Please design the part that closes the top of a palletizing robot's steel pedestal. The datum is the centre of its upper face, with x to the front.

The robot's iron foot, from x = −390 to 378 and 680 mm wide, stands on it. Eight M20 screws come down at (±335, ±218) and (±262, ±295). Two 12 mm pins at (−298, −256) and (298, 256) reach 15 mm into your part, and their places must hold within 0.1. The foot is open below, so your part is also its floor. Two M6 screws at (±22, 0) hold a plastic disc there, and an M10 breather sits in the centre.

Underneath is an eight-sided steel shell with 10 mm walls, 750 across its main sides and 985 across its corner faces.

The worst loads are 67 kN·m about the vertical in a crash, and about 30 kN·m tipping. We need 300 a year.

The part must join a welded shell to a machined foot, so it is weldable S235 plate, cut to its outline. At 836 by 790 mm it overhangs the shell by 43 and 20 mm, which leaves a ledge for the weld underneath. The corners are cut off to follow the shell.

The plate is 25 mm thick, which gives the M20 threads 1.25 diameters. In the crash each screw sees 67 / (8 × 0.397) = 21 kN sideways, and tipping pulls the worst one with about 16 kN. The tipping pull is small beside an M20's preload. The crash comes close to what friction alone holds, and there the two pins help.

Welding pulls the plate out of flat. It is therefore faced, tapped and reamed only afterwards, which also keeps the pin holes within 0.1. The pin seats are H7 and 17 deep. The M20 and M10 threads run right through and are filled by their screws and the breather. The M6 holes are blind.

The model, in build123d:

```python
"""Pedestal top. Faced after welding; it shuts the base from below.
Here z = 0 is its underside; the brief's datum, the centre of the upper face, lies at z = 25."""

import math
from collections import namedtuple
from build123d import *

UP = (0, 0, 1)
FRONT = (1, 0, 0)
FAR = (0, 1, 0)
SIDES = (-1, 1)
PITCH = {3: 0.5, 4: 0.7, 5: 0.8, 6: 1, 8: 1.25, 10: 1.5, 12: 1.75, 16: 2, 20: 2.5, 24: 3}
LEAD_IN = 0.8
Eye = namedtuple("Eye", "x y r")  # in an outline: a round end about this centre
Holes = namedtuple("Holes", "kind d depth points out through sink")


def tangents(circles):
    """Heading of the line that leaves each circle for the next; a negative radius is a hollow."""
    return [math.atan2(v - y, u - x) + math.asin((r - s) / math.hypot(u - x, v - y))
            for (x, y, r), (u, v, s) in zip(circles, circles[1:] + circles[:1])]


def chamfered(corner, *neighbours):
    if len(corner) == 2 or corner[2] >= 0:
        return [corner]
    here = Vector(corner[:2])
    return [tuple(here + (here - Vector(p[:2])).normalized() * corner[2])[:2] for p in neighbours]


def outline(corners, inset=0):
    """A closed wire through corners (x, y), (x, y, radius) or (x, y, -chamfer) and round Eyes, moved inward by inset."""
    corners = [p for a, c, b in zip(corners[-1:] + corners, corners, corners[1:] + corners[:1]) for p in chamfered(c, a, b)]
    if sum(a[0] * b[1] - a[1] * b[0] for a, b in zip(corners, corners[1:] + corners[:1])) < 0:
        corners = corners[::-1]
    ways, circles = tangents([c if isinstance(c, Eye) else (*c[:2], 0) for c in corners]), []
    for k, c in enumerate(corners):
        turn = math.remainder(ways[k] - ways[k - 1], math.tau)
        r, mid = math.copysign(c[2], turn) if len(c) > 2 else 0, ways[k - 1] + turn / 2
        reach = r / math.cos(turn / 2)
        circles.append(c if isinstance(c, Eye) else (c[0] - reach * math.sin(mid), c[1] + reach * math.cos(mid), r))

    def on(k, way):
        x, y, r = circles[k % len(circles)]
        return Vector(x + (r - inset) * math.sin(way), y - (r - inset) * math.cos(way))

    edges = []
    for k, (_, _, r) in enumerate(circles):
        if r:
            turn = (ways[k] - ways[k - 1]) % math.copysign(math.tau, r)
            edges.append(Edge.make_three_point_arc(on(k, ways[k - 1]), on(k, ways[k - 1] + turn / 2), on(k, ways[k])))
        if (on(k, ways[k]) - on(k + 1, ways[k])).length > 1e-6:
            edges.append(Edge.make_line(on(k, ways[k]), on(k + 1, ways[k])))
    return Wire(edges)


def across(axis, at):
    """Sketch plane square to an axis: it carries (y, z) for x, (x, z) for y and (x, y) for z."""
    return {"x": Plane.YZ.offset(at), "y": Plane.XZ.offset(-at), "z": Plane.XY.offset(at)}[axis]


def facing(point, out, x=None):
    """A place whose z points along out."""
    return Plane(point, x_dir=x or (FRONT if not out[0] else UP if out[1] else FAR), z_dir=out).location


def spun(profile, point=(0, 0, 0), out=UP):
    """A half section (radius, height), revolved."""
    with BuildPart() as part:
        revolve(Plane.XZ * Face(outline(profile)), Axis.Z)
    return part.part.transform_shape(Matrix(facing(point, out).wrapped.Transformation()))


def polar(r, angle):
    return r * math.cos(math.radians(angle)), r * math.sin(math.radians(angle))


def ring(count, r, centre, axis="z", start=0, step=None):
    """Points of a bolt circle."""
    spots = [polar(r, start + k * (step or 360 / count)) for k in range(count)]
    return [tuple(Vector(centre) + across(axis, 0).from_local_coords(spot)) for spot in spots]


def four(x, y, z):
    return [(i * x, j * y, z) for i in SIDES for j in SIDES]


def tapped(size, depth, points, out, through=False):
    return Holes("tap", size, depth, points, out, through, 0)


def bored(d, depth, points, out, through=False):
    """H7 seats, each with a lead-in."""
    return Holes("bore", d, depth, points, out, through, 0)


DOWEL_D, DOWEL_L, DOWEL_PROUD = 12, 24, 9  # ISO 8734


def dowel_seats(points, out):
    return bored(DOWEL_D, DOWEL_L - DOWEL_PROUD + 2, points, out)


def hole_tools(*sets):
    """What the holes take away. A blind thread is drilled three pitches deeper."""
    tools = []
    for h in sets:
        r = h.d / 2
        mouth = [(h.sink[0] / 2, 0), (h.sink[0] / 2, -h.sink[1]), (r, -h.sink[1])] if h.sink else [(r, 0)]
        mouth = [(r + LEAD_IN, 0), (r, -LEAD_IN)] if h.kind == "bore" else mouth
        floor = [(r, -h.depth), (0, -h.depth)]
        if h.kind == "tap" and not h.through:
            core, end = r - PITCH[h.d] / 2, -h.depth - 3 * PITCH[h.d]
            floor[1:] = [(core, -h.depth), (core, end), (0, end)]
        tool = spun([(0, 0), *mouth, *floor])
        tools += [tool.moved(facing(p, h.out)) for p in h.points]
    return tools


PEDESTAL_PLATE = 25
TOP_X, TOP_Y, TOP_CORNER = 418, 395, 62
ANCHORS = [*four(335, 218, 0), *four(262, 295, 0)]
BASE_DOWELS = [(s * 298, s * 256, 0) for s in SIDES]
GLIDE_SCREW_R = 22
BASE_DRAIN = tapped(10, PEDESTAL_PLATE, [(0, 0, PEDESTAL_PLATE)], UP, True)
TOP_HOLES = [tapped(20, PEDESTAL_PLATE, [(x, y, PEDESTAL_PLATE) for x, y, _ in ANCHORS], UP, True),
             dowel_seats([(x, y, PEDESTAL_PLATE) for x, y, _ in BASE_DOWELS], UP),
             BASE_DRAIN, tapped(6, 12, ring(2, GLIDE_SCREW_R, (0, 0, PEDESTAL_PLATE)), UP)]


def quartered(quarter):
    """An outline that is symmetric both ways, from its first quarter."""
    half = quarter + [(-x, y, r) for x, y, r in quarter[::-1]]
    return half + [(-x, -y, r) for x, y, r in half]


corners = quartered([(TOP_X, TOP_Y - TOP_CORNER, 10), (TOP_X - TOP_CORNER, TOP_Y, 10)])
thickness = PEDESTAL_PLATE
holes = TOP_HOLES
windows = ()

with BuildPart() as part:
    with BuildSketch():
        add(Face(outline(corners)))
        for window in windows:
            add(Face(outline(window)), mode=Mode.SUBTRACT)
    extrude(amount=thickness)
    if holes:
        add(hole_tools(*holes), mode=Mode.SUBTRACT)

result = part.part
```
